- Stops a lead screw from turning, so that it travels straight, and tells an optical sensor when the screw is near the bottom of its travel.
- Datum: the screw's axis. The screw is M5 x 0.5 and moves 2.5 mm along it; a nut of 8 mm across flats sits on each side of the flag.
- A fixed round post, 5 mm in diameter, stands parallel to the screw at (11.5, 11.5). A second stands at (-11.5, -11.5).
- The sensor's slot is 5 mm wide, centred at (0, -20) and 5 mm long in y. Its floor lies 1 mm below the flag at the lowest position.
- A spring of 11 mm outside diameter stands on the flag round the upper nut, and presses with up to 3.8 N.
- Turning play may shift the screw by no more than a tenth of its 2.5 µm step.
- Indoors, dry. 3,000 a year.

Any turning play here becomes an error in height. The post stands 16.3 mm from the axis, so 0.05 mm of play in a fork lets the screw turn by 0.05/16.3 rad. With a 0.5 mm lead that is 0.25 µm, a tenth of a step. The slot is therefore 5.05 mm wide. The laser cuts it 0.5 mm narrow and a broach brings it to size.

The fork is open at its end and runs 2 mm past the post's centre, so the post always bears on straight flanks.

Everything lies in one plane, so a flat blank of 1.5 mm sheet does it without bends. The middle is a 13 mm disc, which gives the 11 mm spring a full seat. Its tapped hole has three turns of thread, and the two nuts lock it at the height where the sensor should switch.

The tongue is 2 mm wide and clears the sensor by 1.5 mm on each side. Stainless steel needs no coating, which would change the fork's width.

CAD program (FreeCAD, mm):

```python
"""Home flag. Its fork runs on a guide post and keeps the screw from turning; at home its tongue dips under the sensor's beam."""

import math
import FreeCAD as App
import Part
from FreeCAD import Vector

MOTOR_SCREWS = [(-11.5, -11.5), (11.5, 11.5)]
ROD_D = 5
POST_D = 5
FORK_W = 5.05
SHEET = 1.5
HOME_Y = -20


def flag_blank(fork):
    post = math.hypot(*MOTOR_SCREWS[1])
    width = POST_D + 4.8
    arm = Part.makeBox(post + 2, width, SHEET, Vector(0, -width / 2, 0))

    r = fork / 2
    x0, x1 = post - 1, post + 11
    slot = Part.Wire([
        Part.Arc(Vector(x0, r, 0), Vector(x0 - r, 0, 0), Vector(x0, -r, 0)).toShape(),
        Part.LineSegment(Vector(x0, -r, 0), Vector(x1, -r, 0)).toShape(),
        Part.LineSegment(Vector(x1, -r, 0), Vector(x1, r, 0)).toShape(),
        Part.LineSegment(Vector(x1, r, 0), Vector(x0, r, 0)).toShape(),
    ])
    arm = arm.cut(Part.Face(slot).extrude(Vector(0, 0, SHEET)))
    arm.rotate(Vector(0, 0, 0), Vector(0, 0, 1), 45)

    hub = Part.makeCylinder(6.5, SHEET)
    tongue = Part.makeBox(2, 2 - HOME_Y, SHEET, Vector(-1, HOME_Y - 2, 0))
    return hub.multiFuse([arm, tongue]).removeSplitter()


flag = flag_blank(FORK_W)
flag = flag.cut(Part.makeCylinder(ROD_D / 2, SHEET))  # M5 x 0.5, locked between two nuts

result = flag
Part.show(result)
```
